- Removable rear panel of a cabinet bay that holds a vacuum blower.
- Opening between steel tubes: 570 mm wide, 512 mm high. The panel's face lies level with the tubes.
- Datum: the opening's centre. In each corner a triangular tab, 45 mm along both sides, has an M5 thread 18 mm in from both tubes.
- The blower gives off about 560 W into the bay. The bay should stay within about 10 K of the room.
- Two bought 120 mm fans go on its inside, with tapped corners for M4 at 105 mm pitch. The blower stands low in the bay.
- Taken off for service by one person.
- Indoor air, some dust. Hands touch the outside.
- 20 a year.

To carry off 560 W at 10 K takes 560 / (1.2 x 1,005 x 10), about 0.046 m³/s or 170 m³/h, so both fans are needed. I put them low, at x ±130, y -130, where they blow room air at the blower. The warm air leaves at the top through 24 slots of 100 x 7 mm. They have 165 cm² open, which keeps the air below 3 m/s. The real flow has to be measured, since the thirteen slots before each fan leave less than half its mouth open.

The slots at the fans are narrower than those at the top, so that no finger reaches the fans: their blades turn about 5 mm behind the panel's face, and ISO 13857 asks 20 mm behind a slot 7 mm wide. Each fan has thirteen slots of 88 x 4 mm at 7 mm pitch, for which 2 mm is enough. They leave 45 cm² open at each fan, against 48 cm² with eight slots of 7 mm.

The panel is 0.91 mm DC01, laser cut and folded, 566 x 508 mm, with a 2 mm gap all round. Lips of 16 mm stiffen the thin sheet and stop 50 mm from the corners, clear of the tabs. Four 6 mm holes take the M5 screws with some play.

All slots are cut in the same laser run as the outline. Their outer edges and the panel's bare corners are broken 0.3 mm for hands.

The part in FreeCAD (millimetres):

```python
"""Right back."""

import math

import FreeCAD as App
import Part
from FreeCAD import Vector


def pm(half, middle=0):
    return (middle - half, middle + half)


def grid(xs, ys):
    return [Vector(x, y, 0) for x in xs for y in ys]


def on(hosts, places):
    return [host + place for host in hosts for place in places]


T09 = 0.91
T1 = 1.21
BEND_R = 1.6
EDGE_BREAK = 0.3  # on the cut edges that a hand meets
CLEAR = {3: 3.4, 4: 4.5, 5: 5.5, 6: 6.6, 8: 9, 10: 11}
WIDTH = 1800
FRAME_Z = 100
FRAME_TOP = 692
TUBE = 40
BED_X = -110
TUNNEL = 720
INNER_X = WIDTH / 2 - TUBE
TUNNEL_XS = pm(TUNNEL / 2 + TUBE / 2, BED_X)
RIGHT_BAY = INNER_X - TUNNEL_XS[1] - TUBE / 2
BAY_H = FRAME_TOP - FRAME_Z - 2 * TUBE
PANEL_GAP, PANEL_LIP, PANEL_CORNER, RELIEF = 2, 16, 50, 2
TAB_HOLE = 18
VENT_SLOT_W = 7  # in the back panels
FAN_SLOT_W = 4  # before a fan, whose blades turn 5 behind the face: ISO 13857 asks 2 there, but 20 behind a slot of 7
FAN_HOLES = grid(pm(52.5), pm(52.5))
BLOWER_FANS, BLOWER_VENT_AT = grid(pm(130), [-130]), Vector(0, 130, 0)  # cool air goes in low toward the blower and leaves at the top


def block(xs, ys, zs):
    return Part.makeBox(xs[1] - xs[0], ys[1] - ys[0], zs[1] - zs[0], Vector(xs[0], ys[0], zs[0]))


def pierce(body, places, d):
    """Holes right through a plate, square to it."""
    return body.cut([Part.makeCylinder(d / 2, 200, place - Vector(0, 0, 100)) for place in places])


def upper_face(body):
    return max(body.Faces, key=lambda face: face.CenterOfMass.z)


def rims(face):
    """The edges round a face's slots, which have two sides and two round ends."""
    return [edge for wire in face.Wires if not wire.isSame(face.OuterWire) and len(wire.Edges) == 4 for edge in wire.Edges]


def folded(reach, along, t, radius=BEND_R):
    """A lip along the +x edge of a sheet, with its bend radii."""
    bend = radius + t
    root = reach - bend - 1
    middle = Vector(reach - bend, -along, -bend)
    diagonal = Vector(math.sqrt(0.5), 0, math.sqrt(0.5))

    def at(x, z):
        return Vector(x, -along, z)

    section = Part.Wire([
        Part.LineSegment(at(reach, -PANEL_LIP), at(reach, -bend)).toShape(),
        Part.Arc(at(reach, -bend), middle + diagonal * bend, at(reach - bend, 0)).toShape(),
        Part.LineSegment(at(reach - bend, 0), at(root, 0)).toShape(),
        Part.LineSegment(at(root, 0), at(root, -t)).toShape(),
        Part.LineSegment(at(root, -t), at(reach - bend, -t)).toShape(),
        Part.Arc(at(reach - bend, -t), middle + diagonal * radius, at(reach - t, -bend)).toShape(),
        Part.LineSegment(at(reach - t, -bend), at(reach - t, -PANEL_LIP)).toShape(),
        Part.LineSegment(at(reach - t, -PANEL_LIP), at(reach, -PANEL_LIP)).toShape(),
    ])
    return Part.Face(section).extrude(Vector(0, 2 * along, 0))


def tray_panel(w, h, t=T1):
    """A panel whose face is z = 0, with a lip folded back along each edge."""
    bend = BEND_R + t
    panel = block(pm(w / 2), pm(h / 2), (-t, 0))
    notches, lips = [], []
    for k, (reach, along) in enumerate([(w / 2, h / 2 - PANEL_CORNER), (h / 2, w / 2 - PANEL_CORNER)] * 2):
        notch = block((reach - bend - 1, reach + 1), pm(along + RELIEF), (-t - 1, 1))
        notches.append(notch.rotated(Vector(0, 0, 0), Vector(0, 0, 1), 90 * k))
        lips.append(folded(reach, along, t).rotated(Vector(0, 0, 0), Vector(0, 0, 1), 90 * k))
    return panel.cut(notches).multiFuse(lips).removeSplitter()


def screwed_panel(w, h, t=T1):
    panel = tray_panel(w - 2 * PANEL_GAP, h - 2 * PANEL_GAP, t)
    corners = [e for e in upper_face(panel).Edges if abs(e.Length - PANEL_CORNER + RELIEF) < 0.01]  # the corners, between the lips
    panel = panel.makeChamfer(EDGE_BREAK, corners)
    return pierce(panel, grid(pm(w / 2 - TAB_HOLE), pm(h / 2 - TAB_HOLE)), 6)


def slot(place, length, width, t):
    """A cutter for a slot along x, from the face down through the sheet."""
    x, r = (length - width) / 2, width / 2
    wire = Part.Wire([
        Part.LineSegment(Vector(-x, -r, 0), Vector(x, -r, 0)).toShape(),
        Part.Arc(Vector(x, -r, 0), Vector(x + r, 0, 0), Vector(x, r, 0)).toShape(),
        Part.LineSegment(Vector(x, r, 0), Vector(-x, r, 0)).toShape(),
        Part.Arc(Vector(-x, r, 0), Vector(-x - r, 0, 0), Vector(-x, -r, 0)).toShape(),
    ])
    return Part.Face(wire).extrude(Vector(0, 0, -t)).translated(place)


def fan_grilles(places, t):
    rows = [Vector(0, 7 * (i - 6), 0) for i in range(13)]
    return [slot(place, 88, FAN_SLOT_W, t) for place in on(places, rows)]


panel = screwed_panel(RIGHT_BAY, BAY_H, T09)
vent = grid(pm(60), [14 * (i - 5.5) for i in range(12)])
slots = [slot(place, 100, VENT_SLOT_W, T09) for place in on([BLOWER_VENT_AT], vent)]
panel = panel.cut(slots + fan_grilles(BLOWER_FANS, T09))
panel = panel.makeChamfer(EDGE_BREAK, rims(upper_face(panel)))
panel = pierce(panel, on(BLOWER_FANS, FAN_HOLES), CLEAR[4])

result = panel
Part.show(result)
```
